You are designing the fixed part of a small brushless motor. It carries the bearings and the wound stator and is screwed to a drone's arm. Heights are from the arm's top face.

- Arm: four M3 screws from below on a 16 mm circle, 90 degrees apart. They reach 3.3 mm above the face.
- Bearings: two, 4 x 9 x 4 mm. The lower one's underside is at 1.4, the upper one's top at 12.0.
- Stator: bore 10.64 mm, from 5.7 to 11.7, bonded on. Its windings hang down to 4.1 from 6.8 mm radius outward. Its leads leave sideways between two of the screws: 5.4 mm wide and down to 1.4 from 8 mm radius outward, then from 10.6 mm radius in a sleeve 8 mm wide, from 0.6 to 4.2.
- The turning bell's underside is at 13.9; its rim hangs down to 5.5, outside the stator.

Thrust is 14.5 N upward, entering through the lower bearing; peak torque is 0.15 N m. Rotor speed is up to 30,000 rpm, so both bearings must line up. Used outdoors, with crashes. 1,600 a year.

Everything hangs on one axis, so this is a turned part: a bearing tube with a cross of feet milled at its foot. I use 7075-T6, because the tube wall is thin.

The bearings enter from opposite ends against a land of 7.8 mm bore and 2.6 mm length. Thrust pushes the lower bearing up against that land, so no glue or ring has to hold it. The seats are 8.99 mm, a light press.

The tube is 10.6 mm outside, which leaves 0.02 mm of bond all round under the stator and 0.8 mm of wall over the bearing. A 12.4 mm shoulder sets the stator's height at 5.7.

The feet are 4.8 mm wide, which leaves 0.9 mm beside each thread and keeps the space between them open for the leads. They are 3.6 mm high: the screws use 3.3 of that, and the windings clear them by 0.5. Peak torque puts under 5 N on each screw.

The part in CadQuery (millimetres):

```python
"""Motor base."""

import math
import cadquery as cq

MOTOR_PCD = 16
FOOT_W, FOOT_H, FOOT_BLEND, BASE_HUB_D = 4.8, 3.6, 1.6, 13
STATOR_SEAT_D, TUBE_D, TUBE_TOP, LAND_D = 12.4, 10.6, 12, 7.8
BEARING_D = 9
BEARING_W = 4
BEARING_Z, BEARING_SEAT = (1.4, TUBE_TOP - BEARING_W), BEARING_D - 0.01
LEAD_IN = 0.3
STATOR_Z = 5.7


def lathe_section(points):
    """The half section (radius, z) of a round piece."""
    return cq.Workplane("XZ").polyline(points).close()


tube, seat, land, low = TUBE_D / 2, BEARING_SEAT / 2, LAND_D / 2, BEARING_Z[0] + BEARING_W

base = cq.Workplane("XY").circle(BASE_HUB_D / 2).extrude(FOOT_H)
for angle in (45, 135):
    base = base.union(cq.Workplane("XY").slot2D(MOTOR_PCD + FOOT_W, FOOT_W, angle).extrude(FOOT_H))
base = (
    base.edges("|Z")
    .filter(lambda e: abs(math.hypot(e.Center().x, e.Center().y) - BASE_HUB_D / 2) < 0.01 and abs(e.Center().y) > 1)
    .fillet(FOOT_BLEND)
)

stator_tube = lathe_section([
    (0, FOOT_H), (STATOR_SEAT_D / 2, FOOT_H), (STATOR_SEAT_D / 2, STATOR_Z), (tube, STATOR_Z),
    (tube, TUBE_TOP - LEAD_IN), (tube - LEAD_IN, TUBE_TOP), (0, TUBE_TOP),
]).revolve(360, (0, 0, 0), (0, 1, 0))

bore = lathe_section([
    (0, 0), (seat + LEAD_IN, 0), (seat, LEAD_IN), (seat, low), (land, low), (land, BEARING_Z[1]), (seat, BEARING_Z[1]),
    (seat, TUBE_TOP - LEAD_IN), (seat + LEAD_IN / 2, TUBE_TOP), (0, TUBE_TOP),
]).revolve(360, (0, 0, 0), (0, 1, 0))

motor_holes = cq.Workplane("XY").polarArray(MOTOR_PCD / 2, 45, 360, 4).circle(1.5).extrude(FOOT_H)

result = base.union(stator_tube).cut(bore).cut(motor_holes)
```
